Inside a robot's camera head this part carries both cameras, a video coder, a blower and an 8 W lamp board, and leads the lamp's heat into a flat metal pad, 100 mm wide, that reaches from 12 mm behind the tilt axis to 84 mm ahead; 20 are needed a year. Measured from the pad's top, M4 screws rise at 38 mm either side of centre above the axis, and on centre 45 and 75 mm ahead; the lenses (zoom 48 mm, thermal 16 mm) lie 37 mm up and 35 mm to either side, the zoom camera's foot 34 mm below its lens, and the face's two M3 posts end 116 mm ahead, on centre, 15 and 68 mm up. The lamp board, 58 mm across, surrounds the thermal lens, which must stay cool, so its camera's foot stands on a 3 mm acetal spacer. Everything enters through an oval mouth of 71 mm half width, centred 30 mm up and rising 67 mm above that; screw bosses 13 mm across narrow it 46 mm to either side, 79 mm up.

One folded plate can hold the optics in line and be the heat path too: a floor on the pad, and an upright against the face's posts, with the lamp board flat on its front.

**Thickness.** The zoom camera's foot leaves exactly 3 mm above the pad. In 5052 aluminium, 124 mm wide, 8 W over some 65 mm from lamp to pad costs about 8 × 0.065 / (138 × 0.000372) = 10 K, and more because the lamp sits to one side and the plate has holes.

**Upright.** The zoom lens passes a 49 mm hole. The thermal lens gets 20 mm, so 2 mm of air separates it from the warm plate. Smaller holes clear the lamp's lead, screws and resistors. The top corners are cut off by 24 mm; square ones, 62 mm out at 76 mm up, would foul the oval mouth and its bosses. Cut so, they pass the bosses by 1.3 mm.

**Floor.** Clinch nuts take the pad's four screws. The M3 holes for cameras, coder and blower are countersunk from below, so the floor lies flat on the pad.

It is laser-cut, folded once, drilled in a jig and anodised black against stray light.

CAD program (OpenSCAD, mm):

```openscad
// Camera sled. The pad's top is at z = 732, the tilt axis at y = 0, and -Y points ahead.

$fn = 96;

PLATE = 3;
BRIDGE_T = 10;
HEAT_PAD_T = 7;
HEAD_Z = 715;
EYE_X = 35;
EYE_Z = 769;
SLED_Z = HEAD_Z + BRIDGE_T + HEAT_PAD_T;
SLED_SCREWS = [for (x = [-38, 38]) [x, 0]];
BELLY_SCREWS = [for (y = [-75, -45]) [0, y]];
SLED_FRONT = -116;
SLED_BACK = 20;
SLED_HALF = 62;
SLED_CORNER = 24;
FACE_POSTS = [[0, 747], [0, 800]];
ZOOM_LENS = 48;
LAMP_SCREW_PCD = 50;
LAMP_LEAD = 22;
BALLAST_PCD = 42;
THERMAL_CLEAR = 20;
BLOWER = [30, 30, 10];
BLOWER_AT = [-14, 3];
ZOOM_SCREWS = [for (y = [-98, -50]) [-EYE_X, y]];
THERMAL_SCREWS = [for (y = [-103, -92]) [EYE_X, y]];
CODER_SCREWS = [for (x = [14, 46]) [x, -54]];
CLEAR = 3.4;        // M3
COUNTERSINK = 6.8;  // M3
CLINCH = 5.4;       // M4 shank
SIDES = [1, -1];

t = PLATE;
half = SLED_HALF;
top = FACE_POSTS[1][1] + 8;
eps = 0.01;

// Points evenly spaced on a pitch circle.
function circle_of(diameter, count, start = 0) =
    [for (k = [0 : count - 1]) let (a = start + 360 * k / count) diameter / 2 * [cos(a), sin(a)]];

function arc(centre, r, from, to, steps = 24) =
    [for (k = [0 : steps]) let (a = from + (to - from) * k / steps) centre + r * [cos(a), sin(a)]];

blower_screws = [for (side = SIDES)
    [BLOWER_AT[0] + side * (BLOWER[0] / 2 - 3), BLOWER_AT[1] + side * (BLOWER[1] / 2 - 3)]];
sled_holes = concat(ZOOM_SCREWS, CODER_SCREWS, blower_screws);
lamp_lead = [EYE_X, EYE_Z + LAMP_LEAD];
lamp_screws = circle_of(LAMP_SCREW_PCD, 2, 30);
// The lamp's two pairs of resistors, on the back of its board.
ballasts = circle_of(BALLAST_PCD, 2, 150);

// A clearance hole up through the plate, countersunk from below.
module sunk_hole() {
    sink = (COUNTERSINK - CLEAR) / 2;
    rotate_extrude()
        polygon([
            [0, -eps],
            [COUNTERSINK / 2 + eps, -eps],
            [CLEAR / 2, sink],
            [CLEAR / 2, t + eps],
            [0, t + eps]
        ]);
}

// The bent sheet, with an inside radius of its own thickness.
module sheet() {
    bend = [SLED_FRONT + 2 * t, SLED_Z + 2 * t];
    translate([-half, 0, 0])
        rotate([90, 0, 90])
            linear_extrude(2 * half)
                polygon(concat(
                    [[SLED_BACK, SLED_Z]],
                    arc(bend, 2 * t, 270, 180),
                    [[SLED_FRONT, top], [SLED_FRONT + t, top]],
                    arc(bend, t, 180, 270),
                    [[SLED_BACK, SLED_Z + t]]
                ));
}

module hole_at(at, d) {
    translate(at) circle(d = d);
}

// The upright's openings and cut corners, in x and z.
module upright() {
    eye = [EYE_X, EYE_Z];
    for (side = SIDES)
        polygon([
            [side * (half + eps), top - SLED_CORNER - eps],
            [side * (half + eps), top + eps],
            [side * (half - SLED_CORNER - eps), top + eps]
        ]);
    hole_at([-EYE_X, EYE_Z], ZOOM_LENS + 1);
    hole_at(eye, THERMAL_CLEAR);
    hole_at(lamp_lead, 12);
    for (p = FACE_POSTS) hole_at(p, CLEAR);
    for (p = lamp_screws) hole_at(eye + p, CLEAR);
    for (p = ballasts) hole_at(eye + p, 13);
}

module sled() {
    difference() {
        sheet();
        translate([0, SLED_FRONT + t + eps, 0])
            rotate([90, 0, 0])
                linear_extrude(t + 2 * eps)
                    upright();
        for (p = concat(sled_holes, THERMAL_SCREWS))
            translate([p[0], p[1], SLED_Z])
                sunk_hole();
        for (p = concat(SLED_SCREWS, BELLY_SCREWS))
            translate([p[0], p[1], SLED_Z - eps])
                cylinder(d = CLINCH, h = t + 2 * eps);
    }
}

sled();
```
